The iron holder of a soldering robot is clamped on a 15 mm steel spline shaft. The rear half of the clamp belongs to the holder; this part is the front half.

- Datum: shaft axis, and the clamp's mid-height.
- The rear half's joint face lies 0.5 mm behind the axis. It has four M3 threads at 10.5 mm to either side, 6 mm above and below mid-height.
- The clamp must not slip under 0.8 N m of torque together with 120 N along the shaft.
- The holder's body begins 13 mm above mid-height. Moving parts come up to 13 mm below it.
- Ball bushes begin 17 mm to either side of the axis.
- It is visible on the front of the machine.
- Quantity: 300 a year.

Torque and thrust together ask for √(107² + 120²) = 161 N of grip at the shaft's surface. With friction of 0.15 on two halves that is about 540 N of clamping force, which four M3 screws exceed several times over.

The cap is milled from 6061-T6 and anodised gold, as it shows. It is 28 mm wide and 24 mm high, which leaves 1 mm free above and below. Its joint face stops 0.5 mm before the axis, so a 1 mm gap remains and the screws press on the shaft instead of closing the joint.

The body is 8 mm deep. Over the middle of the bore only 1 mm of metal would be left, just where the cap bends most. A rib 11 mm wide adds 3.5 mm there and still leaves room for the screw heads beside it. Outline and seat are cut with the piece standing on end; rib and screw holes are made from the front.

The model, in CadQuery:

```python
"""Yoke cap. Front half of the split clamp on the spline shaft.

The shaft axis is z, and the front looks along -y. The clamp's mid-height lies at z = -45.
"""

import cadquery as cq

CLEARANCE = {2: 2.4, 3: 3.4, 4: 4.5, 5: 5.5, 6: 6.6, 8: 9}
SPLINE_D = 15
YOKE_D = 24
YOKE_BOSS = 14
YOKE_SPLIT = 1
YOKE_CAP_Z, YOKE_CAP_FRONT, YOKE_CAP_RIB, YOKE_CAP_HOLES = (-57, -33), -8.5, 11, (21, 12)

height = YOKE_CAP_Z[1] - YOKE_CAP_Z[0]

boss = cq.Workplane("XY", origin=(0, YOKE_CAP_FRONT, YOKE_CAP_Z[0])).box(
    2 * YOKE_BOSS, -YOKE_SPLIT / 2 - YOKE_CAP_FRONT, height, centered=(True, False, False)
)
rib = cq.Workplane("XY", origin=(0, -YOKE_D / 2, YOKE_CAP_Z[0])).box(
    YOKE_CAP_RIB, YOKE_CAP_FRONT + YOKE_D / 2, height, centered=(True, False, False)
)
spline = cq.Workplane("XY", origin=(0, 0, YOKE_CAP_Z[0])).circle(SPLINE_D / 2).extrude(height)
front = cq.Workplane("XZ", origin=(0, YOKE_CAP_FRONT, sum(YOKE_CAP_Z) / 2))

result = (
    boss.union(rib)
    .cut(spline)
    .copyWorkplane(front)
    .rarray(*YOKE_CAP_HOLES, 2, 2)
    .hole(CLEARANCE[3], YOKE_D / 2)
)
```
